For the small cable entry on a servo motor's terminal box we need an adapter that spares the box's own thread. The cable carries a winding temperature signal on two thin wires.

- Box side: M16 x 1.5 thread through an aluminium wall about 8.5 mm thick, with a 20.5 mm spot face outside. This joint is made once, with sealant.
- Cable side: an M16 x 1.5 gland, whose thread may be up to 10 mm long. It must seat on the adapter's outer face before its thread bottoms.
- Inside the box, at most 2 mm may stand out from the wall.
- Outside, there is room for 20 mm ahead of the spot face.

Water jets and oil mist reach it; IP65 applies. Quantity: 800 a year.

Both threads are M16, so one can't lie inside the other. They have to follow each other along the axis, and the adapter becomes a short bush.

Its head is 12 mm long, and is bored 10.5 mm deep for the gland. A 10 mm gland thread therefore seats on the face with 0.5 mm to spare. At the bottom of the thread a relief of 16.3 mm lets the tap or tool run out; the wall there is at least 1.6 mm.

A round head would give a spanner no hold, so the bush couldn't be tightened properly, and undoing the gland could turn it and break the sealant. The head is therefore a hexagon, 22 mm across flats and 9.5 mm long, from 2.5 mm ahead of the spot face outward; the first 2.5 mm are 19.5 mm round to enter the spot face. A spanner on the hexagon holds the bush whenever the gland is turned.

The stub behind is 9 mm long, which fills the wall and stands out by about 0.5 mm. An undercut 2.65 mm wide lets the head seat flat; between it and the 1 mm lead-in, 5.35 mm of full M16 thread holds in the wall. A 10 mm bore passes the wires and leaves 1.9 mm of wall at that undercut.

Free-cutting brass suits fine threads and repeated use. It is turned from hexagon bar, 22 mm across flats, parted off, bored and threaded from the other end, and nickel plated.

CAD program (build123d, mm):

```python
"""Entry bush. Takes an M16 x 1.5 gland (EN 60423) for the thermistor cable."""

from build123d import *

EDGE = 0.5
LEAD_IN = 1
UNDERCUT_W, UNDERCUT_DEEP = 2.65, 1.1  # where the stub's thread runs out; the relief in the head is as wide
BUSH_D, BUSH_L, BUSH_THREAD_D, BUSH_THREAD_L, BUSH_BORE, BUSH_TAPPED = 19.5, 12, 16, 9, 10, 10.5
BUSH_RELIEF_D = 16.3  # the gland's thread runs out in it, so that glands with up to 10 of thread seat on the face
BUSH_FLATS, BUSH_ROUND_L = 22, 2.5  # the spanner's hexagon, and the round foot of the head that enters the spot face


def half_section(points, rounds=None, bevels=None):
    """A section to revolve about z, from (radius, z) corners; rounds and bevels go by the corner's number."""
    with BuildSketch() as section:
        with BuildLine():
            Polyline(*points, close=True)
        make_face()
        for operation, sizes in ((fillet, rounds), (chamfer, bevels)):
            for i, size in (sizes or {}).items():
                operation(section.vertices().sort_by_distance((*points[i], 0))[0], size)
    return Plane.XZ * section.sketch


def entry_stub(d, length):
    """The outside of an entry's threaded stub, from its end to the undercut beneath the collar."""
    r, neck = d / 2, d / 2 - UNDERCUT_DEEP
    return [(r - LEAD_IN, -length), (r, LEAD_IN - length), (r, -UNDERCUT_W), (neck, -UNDERCUT_W), (neck, 0)]


thread, relief, floor = BUSH_THREAD_D / 2, BUSH_RELIEF_D / 2, BUSH_L - BUSH_TAPPED
with BuildPart() as bush:
    corner = 0.6 * BUSH_FLATS  # just outside the hexagon's corners
    revolve(half_section([(BUSH_D / 2, 0), (BUSH_D / 2, BUSH_ROUND_L), (corner, BUSH_ROUND_L), (corner, BUSH_L - LEAD_IN - EDGE), (BUSH_FLATS / 2 - EDGE, BUSH_L),
                          (thread, BUSH_L), (thread, floor + UNDERCUT_W), (relief, floor + UNDERCUT_W), (relief, floor),
                          (BUSH_BORE / 2, floor), (BUSH_BORE / 2, -BUSH_THREAD_L), *entry_stub(BUSH_THREAD_D, BUSH_THREAD_L)]), Axis.Z)
    # the flats; the round foot and the stub lie within them
    with BuildSketch(Plane.XY.offset(-BUSH_THREAD_L - 1)):
        RegularPolygon(BUSH_FLATS / 2, 6, major_radius=False)
    extrude(amount=BUSH_THREAD_L + BUSH_L + 2, mode=Mode.INTERSECT)

result = bush.part
```
